A soccer robot's foot hangs from a fore-and-aft roll axis, and this part links the two. Datum is the axis, midway between two 22 mm discs whose faces stand 92 mm apart, front and rear; each has eight M2 threads on a 16 mm circle, the lowest two 22.5° to each side of straight down. The front disc floats 0.4 mm in and 0.3 mm out along the axis, and the rear disc drives with up to 3.4 N m and has a centre screw with a 5.7 mm head. The foot plate's top lies 30 mm below the axis, with four M2.5 threads at 36 mm ahead of and 34 mm behind the middle, 8 mm to each side. The shank's end rolls ±30° between the discs, and reaches 15 mm below the axis at 26.6 mm to each side. Standing on the toe adds a pitching moment of about 4.1 N m; six are needed a year, for carpet indoors.

The foot must hang from both discs, so that neither shaft is bent by the toe load. That makes a U, folded from one strip of 2 mm 5052-H32, 29 mm wide.

- The web lies flat on the foot plate, which stiffens it, so 2 mm is enough.
- Its upper face is 28 mm below the axis. With the foot rolled 30°, the shank's end still clears it by about 2 mm.
- Each cheek has six ring holes on the side toward the web and ends 9 mm past the axis, with its corners cut off. At stall the rear ones carry 3.4 / (0.008 × 6) = 71 N each.
- A 6.2 mm centre hole lets the rear disc's centre screw in once the fork is on. The screw's head has 0.25 mm of room all round, so the ring screws locate that cheek, with 0.1 mm in their 2.2 mm holes.
- Four screws hold the foot, in pairs 16 mm apart across it. The roll torque comes in at the rear cheek, so the rear pair takes nearly all of it, with up to 3.4 / 0.016 = 212 N in one screw. That is 63 MPa in an M2.5 screw's 3.4 mm², which it bears easily.
- A 56 × 18 mm slot lightens the web between them.

The part in CadQuery (millimetres):

```python
"""Ankle fork. Its web lies on the foot plate.

It is drawn upside down: the web is toward +z, and x runs to the rear along the roll axis, from the middle between the discs.
FORK_FRONT, ROLL_Y, FOOT_SCREWS and FOOT_SLOT are measured from the shank's pitch axis, 17 mm ahead of that middle.
"""

import math
import cadquery as cq

THICK = 2
CLEAR = {2: 2.2, 2.5: 2.7, 3: 3.3, 4: 4.3}
PILOT_HOLE = 6.2  # clears the centre screw's 5.7 head; the ring screws locate the cheek
SMALL = dict(face=16, ring=16, thread=2)
DISC_RISE = 4
CHEEK_END, CHEEK_CORNER = 9, 5  # a six-screw cheek ends just past its axis
FORK_WIDE, FORK_RISE, FORK_FRONT = 29, 28, 29
ROLL_Y = 43  # the roll servo's middle behind the pitch axis
FORK_REAR = ROLL_Y + SMALL["face"] + DISC_RISE
FORK_HALF, FORK_MID = (FORK_FRONT + FORK_REAR) / 2, (FORK_REAR - FORK_FRONT) / 2
FOOT_SCREWS = [(x, y) for x in (-8, 8) for y in (-19, 51)]
FOOT_SLOT = (16, 56, 18)  # its middle, length and width


def ring(servo, count=8):
    """The screws of a disc: all eight, the six toward +y, or every other one."""
    turns = {8: range(8), 6: range(-1, 5), 4: range(0, 8, 2)}[count]
    return [(servo["ring"] / 2 * math.cos(a), servo["ring"] / 2 * math.sin(a)) for a in (math.radians(22.5 + 45 * k) for k in turns)]


def roll_fork(t):
    """The bent strip: two cheeks and the web between them."""
    return (
        cq.Workplane("XZ")
        .moveTo(FORK_HALF, -CHEEK_END)
        .lineTo(FORK_HALF + t, -CHEEK_END)
        .lineTo(FORK_HALF + t, FORK_RISE - t)
        .threePointArc(
            (FORK_HALF - t + 2 * t * math.sqrt(0.5), FORK_RISE - t + 2 * t * math.sqrt(0.5)),
            (FORK_HALF - t, FORK_RISE + t),
        )
        .lineTo(-FORK_HALF + t, FORK_RISE + t)
        .threePointArc(
            (-FORK_HALF + t - 2 * t * math.sqrt(0.5), FORK_RISE - t + 2 * t * math.sqrt(0.5)),
            (-FORK_HALF - t, FORK_RISE - t),
        )
        .lineTo(-FORK_HALF - t, -CHEEK_END)
        .lineTo(-FORK_HALF, -CHEEK_END)
        .lineTo(-FORK_HALF, FORK_RISE - t)
        .threePointArc(
            (-FORK_HALF + t - t * math.sqrt(0.5), FORK_RISE - t + t * math.sqrt(0.5)),
            (-FORK_HALF + t, FORK_RISE),
        )
        .lineTo(FORK_HALF - t, FORK_RISE)
        .threePointArc(
            (FORK_HALF - t + t * math.sqrt(0.5), FORK_RISE - t + t * math.sqrt(0.5)),
            (FORK_HALF, FORK_RISE - t),
        )
        .close()
        .extrude(FORK_WIDE / 2, both=True)
        .edges("|X").edges("<Z")
        .chamfer(min(CHEEK_CORNER, FORK_WIDE / 2 - CHEEK_END))
    )


disc_holes = (
    cq.Workplane("YZ")
    .circle(PILOT_HOLE / 2)
    .pushPoints(ring(SMALL, 6))
    .circle(CLEAR[SMALL["thread"]] / 2)
    .extrude(FORK_HALF + 2 * THICK, both=True)
)

web_holes = (
    cq.Workplane("XY", origin=(0, 0, FORK_RISE - THICK))
    .pushPoints([(y - FORK_MID, x) for x, y in FOOT_SCREWS])
    .circle(CLEAR[2.5] / 2)
    .pushPoints([(FOOT_SLOT[0] - FORK_MID, 0)])
    .slot2D(*FOOT_SLOT[1:])
    .extrude(3 * THICK)
)

result = roll_fork(THICK).cut(disc_holes).cut(web_holes)
```
